Two opposite arms of a 50 g quadcopter butt against its centre plate, 28.3 mm either side of the craft's centre. I need a strip that ties them together from below.

Measure from the craft's centre, along the arms. Plate and arms are flush underneath; the arms are 8 mm wide. A second strip to the same drawing crosses at right angles in the same layer. A 2 mm dowel from the plate enters at 8 mm on one side. A foot stands at 29 mm on each side, in the arm's upright plane, with a tenon 8 mm long and 1.6 mm thick. Each arm has a 2 mm hole for motor leads at 37.8 mm, which must stay open.

The battery lies 3 mm below the plate, its pads 4.6 mm from the strip's centre line. Each motor lifts 0.34 N at 62.2 mm. Quantity: 50 a year.

Lift at the motors bends this strip along its length, so it is a maple stick with the grain running that way. It is 1.6 mm thick, which leaves 1.4 mm above the battery, and 8 mm wide, which clears the pads by 0.6 mm.

At 72 mm long it gives each arm a 7.7 mm ledge to be glued on and stops 0.8 mm short of the lead hole. 

The mortises are 1.8 mm wide with round ends beyond a straight 8 mm, so the square tenon goes in without chiselling. They fall at the joint, where 6.2 mm of width remains: 0.34 x 33.9 / (6.2 x 1.6²/6) = 4.4 MPa, little for maple.

For the crossing, each strip is cut 0.85 mm deep over 8.2 mm. The two 0.75 mm remainders leave 0.1 mm for glue, and the plate above carries the bending there. Lap and 2.05 mm dowel hole are cut while the stick is whole.

CAD program (CadQuery, mm):

```python
"""Splice. Ties two opposite arms under the plate, so that their bending runs along the grain; its ends are their ledges, and carry their feet."""

import cadquery as cq

STICK_T = 1.6
GLUE_GAP = 0.2  # play of tongues, tenons and laps
DOWEL_R = 8  # from the craft's centre, along the rear arms
DOWEL_HOLE = 2.05  # glued in the wood
ARM_W = 8
SPLICE_OUT_R = 36
SPLICE_NOSE = 2  # its ends taper
LAP_DEPTH = 0.85  # the two splices cross under the plate in a half lap
FOOT_R = 29
FOOT_TOP_W = 8

slot_w = STICK_T + GLUE_GAP

splice = (
    cq.Workplane("XY")
    .box(2 * SPLICE_OUT_R, ARM_W, STICK_T, centered=(True, True, False))
    .edges("|Z")
    .chamfer(SPLICE_NOSE)
    .faces(">Z")
    .workplane(origin=(0, 0, 0))
    .rect(ARM_W + GLUE_GAP, ARM_W)
    .cutBlind(-LAP_DEPTH)
    .pushPoints([(-FOOT_R, 0), (FOOT_R, 0)])
    .slot2D(FOOT_TOP_W + slot_w, slot_w)
    .cutThruAll()
    .pushPoints([(DOWEL_R, 0)])
    .hole(DOWEL_HOLE)
)

result = splice
```
